- Hinge pin on which a drone's arm folds by hand.
- Passes through a fork of two aluminium lugs, each 7.8 mm thick, 50 mm over their outer faces, reamed 8 mm H7.
- Between the lugs, the arm turns on two plain bushes of 8.04 mm bore and 12 mm length. Their middles are 22.2 mm apart, centred in the fork.
- In flight the arm tries to tilt in the fork with 58 N·m, across the pin's axis.
- The arm's 125 N of lift, along the pin, goes through the bushes' flanges into the lugs.
- It must come out for service with simple tools; E-clips to DIN 6799 are in stock.
- Exposed to water, fertiliser and spray mix.
- Annual need: 40,000.

The tilting moment bends the pin between lug and bush. Over lug middles 42.2 mm apart it makes 1,380 N, which acts 10 mm from the bush's middle: 13.8 N·m, or 277 MPa in an 8 mm pin. Soft stainless would yield, and would wear in the bushes. So I take 420, which hardens and still resists fresh water. Chlorides in fertiliser can pit it, and rust would seize it in the lugs, so it is passivated after grinding, greased when fitted and rinsed after spraying.

A head at one end and a clip at the other hold it well enough, since the lift bypasses the pin. The head is 13 mm across and 2 mm thick. At 40,000 a year it is cold headed from wire, which wastes far less than turning down 13 mm bar; then it is hardened and ground to 7.97 mm, a sliding fit in lugs and bushes.

The groove for the E-clip is 7 mm across and 1 mm wide. It starts 50.1 mm under the head, so the clip goes on without pinching the lugs. It lies outside them, where the pin carries no bending. A 0.5 mm chamfer leads the pin in.

The part in FreeCAD (millimetres):

```python
"""Fold pin."""

import FreeCAD as App
import Part
from FreeCAD import Vector

LUG_Z = 25
PIN_D = 8


def pin_profile(d, play, groove, clip, grip):
    """A headed pin with a groove for an E-clip; the head stands on z = 0."""
    r, head = (d - play) / 2, 0.75 * d + 0.5
    return [(0, 2), (head - 0.5, 2), (head, 1.5), (head, 0), (r, 0), (r, -grip), (groove / 2, -grip), (groove / 2, -grip - clip), (r, -grip - clip),
            (r, -grip - 2.2), (r - 0.5, -grip - 2.7), (0, -grip - 2.7)]


FOLD_PIN = pin_profile(PIN_D, 0.03, 7, 1, 2 * LUG_Z + 0.1)
profile = [Vector(x, 0, z) for x, z in FOLD_PIN]

face = Part.Face(Part.makePolygon(profile + profile[:1]))
result = face.revolve(Vector(0, 0, 0), Vector(0, 0, 1), 360)
Part.show(result)
```
